At the tail of a drone, one part holds both radio antennas and must survive knocks to them.

Datum: midway between the feet of the two rear columns, x aft, z up, mm.

- Columns: 5 mm in diameter, 19 mm apart, standing between two plates 23 mm apart. Both plates end at x = 5. Columns and plates are the only support.
- Video antenna: 151 mm long, leaning 35° aft, on an SMA jack with a 6.35 mm thread. The top of its 2 mm nut is at x = 33, z = 13.6. The jack's 8 mm hexagon below must not turn.
- The jack's lead and the receiver's lead come from between the columns.
- Receiver antenna: a bar across at x = 15, z = 2.5. It has round necks, 3 mm in diameter, from 14.9 to 19.4 mm either side of the middle, and is pushed in by hand from below.
- A seat for an optional buzzer, 5 x 18 mm, tied down.
- Outdoors; 2,000 a year.

Knocks call for a part that gives and returns, so I mould it in TPU.

Two sleeves slip over the columns. Their bores narrow upward from 5.2 to 4.8 mm, so they start easily and then stretch tight. They stand 0.3 mm taller than the columns, for the plates to clamp them. A moulded length of 23 mm strays by about 0.2 mm either way: made only 0.04 mm taller, a short sleeve would end 0.16 mm below the columns' tops and not be clamped at all. With 0.3 mm the plates squeeze every sleeve, by 0.1 to 0.5 mm, which is at most about 2% of its length. A bridge joins them at the top, with the leads passing beneath.

From each sleeve a flank runs aft, 34.6 mm across the pair, and rises to a flat cross piece 2.6 mm thick. This lies square to the leaning antenna, so the SMA nut clamps evenly. A ledge below stops the hexagon turning.

Clips on the flanks have 2.8 mm bores, which squeeze the 3 mm necks, and 2.2 mm mouths that open downward. A rimmed tray on the cross piece takes the buzzer. Two holes in its floor drain it, but the buzzer covers them, so the cable ties use the two holes behind the tray: each tie runs over the buzzer, down the tray's front and back underneath.

The mould opens along the sleeves, with 0.5 to 1° of draft. A slide from each side forms the clips and the flanks' windows.

The part in CadQuery (millimetres):

```python
"""Tail mount. The origin lies between the feet of the rear columns."""

import math
import cadquery as cq

PLATE_T = 2.5
ARM_T = 5
COLUMN_L = 23
BOTTOM_Z = 3  # the drone stands on the heads of its screws
ARM_Z = BOTTOM_Z + PLATE_T
MIDDLE_Z = ARM_Z + ARM_T
DECK_Z = MIDDLE_Z + PLATE_T
REAR_COLUMN = (101, 9.5)
NIP = 0.3  # by which the sleeves stand taller than the columns, for the plates to clamp even one moulded 0.2 mm short
ANTENNA_AT = (134, 26.6)
ANTENNA_LEAN = 35
SMA_AF = 8
SMA_NUT_H = 2
SMA_HOLE = 6.5
JACK_HEX_H = 2
MOUNT_W, MOUNT_WALL, MOUNT_DRAFT = 34.6, 2.4, 1
MOUNT_SLEEVE_D, MOUNT_BORE, BRIDGE_X, BRIDGE_T = 8.6, (5.2, 4.8), (-4.3, 2), 2.4  # the bores narrow upward and stretch over the columns
POST_U, POST_TOP, FLANK_W = (-12, -1.6), -0.6, (-25, -13.3)  # each flank is an arm from its sleeve, and a post up to the cross piece
VENTS, VENT_RIB = [(-9.8, -3.8, -14, -3), (-18, -12.4, -22.5, -16)], 1.2  # from and to in u, from and to in w
CROSS_T, CROSS_LOBE, CROSS_NOTCH = 2.6, (8, 8.5), 5  # the flat cross piece carries the SMA jack
TRAY_U, TRAY_W, TRAY_TOP, TRAY_H, TRAY_WALL, TRAY_R = (-18.5, -7.5), 25, 1, 10.3, 1.6, 4  # the seat of an optional buzzer, with an apron below it
APRON_GAP = (11, 3.3)  # width and height, over the antenna's lead
TIE_HOLES = [(-11.8, 7.3, 3), (-1.5, 8, 3)]  # u, y, diameter: the first pair drains the tray, the second takes cable ties
DIPOLE_AT = (116, 15.5)
CLIP_D, CLIP_Y, CLIP_BORE, CLIP_MOUTH = 6, 19.4, 2.8, 2.2  # the clips squeeze the dipole's necks, and its hub lies between the flanks


def bends(corners):
    """For corners (point, radius): where each one's arc starts, its middle and its end."""
    out = []
    for k, (p, r) in enumerate(corners):
        if not r:
            out.append((p,))
            continue
        a, b = ((corners[(k + step) % len(corners)][0] - p).normalized() for step in (-1, 1))
        half = a.getAngle(b) / 2
        run = r / math.tan(half)
        out.append((p + a * run, p + (a + b).normalized() * (r / math.sin(half) - r), p + b * run))
    return out


def outline(corners, r=0.0, plane=cq.Plane.XY()):
    """A closed wire through corners (x, y) or (x, y, radius); those without a radius take r."""
    turns = bends([(cq.Vector(c[0], c[1]), c[2] if len(c) > 2 else r) for c in corners])
    turns = [[(p.x, p.y) for p in turn] for turn in turns]
    wire = cq.Workplane(plane).moveTo(*turns[0][-1])
    for turn in turns[1:] + turns[:1]:
        wire = wire.lineTo(*turn[0])
        if len(turn) == 3:
            wire = wire.threePointArc(turn[1], turn[2])
    return wire.close()


def both_halves(half):
    """The right half's corners, followed by their mirror images."""
    return half + [(c[0], -c[1], *c[2:]) for c in reversed(half)]


def pair(x, y):
    return [(x, y), (x, -y)]


MOUNT_AT = cq.Vector(REAR_COLUMN[0], 0, DECK_Z)


def leaning(origin):
    """z along the video antenna, x aft and down."""
    s, c = math.sin(math.radians(ANTENNA_LEAN)), math.cos(math.radians(ANTENNA_LEAN))
    return cq.Plane(origin, (c, 0, -s), (s, 0, c))


TRAY = leaning((ANTENNA_AT[0] - MOUNT_AT.x, 0, ANTENNA_AT[1] - MOUNT_AT.z))  # in the tail mount: x is u, z is w
FLANK = cq.Plane(TRAY.origin, TRAY.xDir, (0, -1, 0))  # x is u, y is w
CLIP = cq.Plane.XZ(origin=(DIPOLE_AT[0] - MOUNT_AT.x, 0, DIPOLE_AT[1] - MOUNT_AT.z))
MOUNT_H, CROSS_TOP, CROSS_UNDER, TRAY_UNDER = COLUMN_L + NIP, -SMA_NUT_H, -SMA_NUT_H - CROSS_T, TRAY_TOP - TRAY_H
MOUNT_LEAN, UPRIGHT = (math.tan(math.radians(a)) for a in (MOUNT_DRAFT, ANTENNA_LEAN + 3 * MOUNT_DRAFT))  # u for each mm of w: walls that the mould draws along z


def tray_plane(u, w):
    """The tray's plane, moved to u and w."""
    return leaning(TRAY.toWorldCoords((u, 0, w)))


def flank_line(inset):
    """The right flank from above: out of its sleeve, flared, then straight aft."""
    y = MOUNT_W / 2 - inset
    return [(0.8 * inset, REAR_COLUMN[1] + 3 - 0.8 * inset), (9.5 + 0.3 * inset, y, 6 - inset), (2 * MOUNT_W, y)]


def tray_ring(inset, w, front=0.0, back=0.0):
    """The tray's outline at w, set in by inset; its front and its back may lie further aft."""
    y = TRAY_W / 2 - inset
    return outline(both_halves([(TRAY_U[1] - inset + back, y), (TRAY_U[0] + inset + front, y)]), TRAY_R - inset, tray_plane(0, w))


def flank_vents():
    """Two windows, each with a diagonal rib."""
    vents = cq.Workplane()
    for u0, u1, w0, w1 in VENTS:
        cut = VENT_RIB / 2 * math.hypot(u1 - u0, w1 - w0)
        du, dw = cut / (w1 - w0), cut / (u1 - u0)
        for corners in ([(u0, w0 + dw), (u1 - du, w1), (u0, w1)], [(u0 + du, w0), (u1, w0), (u1, w1 - dw)]):
            vents = vents.add(outline(corners, 0.6, FLANK).extrude(MOUNT_W, both=True))
    return vents.combine()


def clip_keyhole():
    """The dipole snaps in from below."""
    mouth = [(-CLIP_MOUTH / 2, 0), (-CLIP_MOUTH / 2, -1.5), (-CLIP_MOUTH / 2 - 0.4, -8), (CLIP_MOUTH / 2 + 0.4, -8), (CLIP_MOUTH / 2, -1.5), (CLIP_MOUTH / 2, 0)]
    bore = cq.Workplane(CLIP).circle(CLIP_BORE / 2).extrude(MOUNT_W, both=True)
    return bore.union(outline(mouth, plane=CLIP).extrude(MOUNT_W, both=True))


y, r, (front, back), middle = REAR_COLUMN[1], MOUNT_SLEEVE_D / 2, POST_U, (MOUNT_W - MOUNT_WALL) / 2
low, high = FLANK_W
side = [(-33, high), (front, high, 1), (front, POST_TOP, 1), (back, POST_TOP, 2.2), (back, -19, 3), (-5.5, low, 0.6), (-33, low)]
below = cq.Plane.XY(origin=(0, 0, -5))
inside = flank_line(MOUNT_WALL - (MOUNT_H / 2 + 5) * MOUNT_LEAN)
core = outline([(inside[0][0], 0), (inside[-1][0], 0), *inside[::-1]], plane=below).extrude(MOUNT_H + 10, taper=MOUNT_DRAFT)  # drafted for the core
flank = (
    outline(flank_line(0) + flank_line(MOUNT_WALL + 0.5)[::-1], plane=below)
    .extrude(MOUNT_H + 10)
    .cut(core)
    .intersect(outline(side, plane=FLANK).extrude(MOUNT_W, both=True))
    .union(cq.Workplane(CLIP).workplane(offset=-middle).circle(CLIP_D / 2).extrude(middle - CLIP_Y))
    .cut(clip_keyhole())
    .cut(flank_vents())
)

# the apron, and the webs that tie it to the posts
apron_h = CROSS_UNDER - TRAY_UNDER
mount = (
    tray_ring(-TRAY_H * MOUNT_LEAN, TRAY_UNDER)
    .extrude(CROSS_TOP - TRAY_UNDER, taper=MOUNT_DRAFT)
    .union(cq.Workplane(tray_plane(front, TRAY_UNDER)).box(TRAY_WALL, 2 * middle, apron_h, centered=(False, True, False)))
    .cut(cq.Workplane(tray_plane(front + TRAY_WALL, TRAY_UNDER)).box(MOUNT_W, MOUNT_W, apron_h, centered=(False, True, False)))
    .cut(tray_ring(TRAY_WALL - TRAY_H * MOUNT_LEAN, TRAY_UNDER).extrude(apron_h, taper=MOUNT_DRAFT))
    .cut(cq.Workplane(tray_plane(TRAY_U[0], TRAY_UNDER)).box(3 * TRAY_WALL, *APRON_GAP, centered=(True, True, False)))
)

# the flat cross piece, notched between two lobes, and the tray's rim on it
inner, rim = MOUNT_W / 2 - MOUNT_WALL + 0.1, TRAY_TOP - CROSS_TOP
edge = [(front, inner), (back - 1, inner), (*CROSS_LOBE, 3.5), (CROSS_NOTCH, 3, 4)]
rim_outside = [tray_ring(-rim * MOUNT_LEAN, CROSS_TOP, back=rim * UPRIGHT), tray_ring(rim * MOUNT_LEAN, TRAY_TOP)]
rim_inside = [tray_ring(TRAY_WALL + rim * MOUNT_LEAN, CROSS_TOP, front=rim * UPRIGHT), tray_ring(TRAY_WALL, TRAY_TOP)]
flat, under = -SMA_AF / 2 - 0.15, CROSS_UNDER - JACK_HEX_H  # a ledge keeps the jack from turning
ledge = [(flat, CROSS_UNDER), (flat, under), (flat - 1.2, under), (flat - 1.2 - JACK_HEX_H * UPRIGHT, CROSS_UNDER)]
mount = (
    mount.union(outline(both_halves(edge), plane=tray_plane(0, CROSS_UNDER)).extrude(CROSS_T))
    .union(cq.Workplane(obj=cq.Solid.makeLoft([ring.val() for ring in rim_outside])))
    .cut(cq.Workplane(obj=cq.Solid.makeLoft([ring.val() for ring in rim_inside])))
    .union(outline(ledge, plane=FLANK).extrude(SMA_AF / 2, both=True))
    .cut(cq.Workplane(tray_plane(0, CROSS_TOP)).circle(SMA_HOLE / 2).extrude(-CROSS_T))
)
for u, across, d in TIE_HOLES:
    for at in pair(u, across):
        foot = TRAY.toWorldCoords((*at, CROSS_TOP)) - cq.Vector(0, 0, 2.5 * CROSS_T)
        mount = mount.cut(cq.Workplane(obj=cq.Solid.makeCone(d / 2 + 0.2, d / 2 - 0.2, 5 * CROSS_T, foot)))

mount = mount.union(flank).union(flank.mirror("XZ"))
for at in pair(0, y):
    mount = mount.union(cq.Workplane(obj=cq.Solid.makeCone(r - MOUNT_H * MOUNT_LEAN / 2, r, MOUNT_H, cq.Vector(*at, 0))))
# the antenna leads pass under the bridge
mount = mount.union(
    cq.Workplane(origin=(BRIDGE_X[0], 0, MOUNT_H - BRIDGE_T)).box(BRIDGE_X[1] - BRIDGE_X[0], 2 * y, BRIDGE_T, centered=(False, True, False))
)
for at in pair(0, y):
    mount = mount.cut(cq.Workplane(obj=cq.Solid.makeCone(MOUNT_BORE[0] / 2, MOUNT_BORE[1] / 2, MOUNT_H, cq.Vector(*at, 0))))

result = mount
```
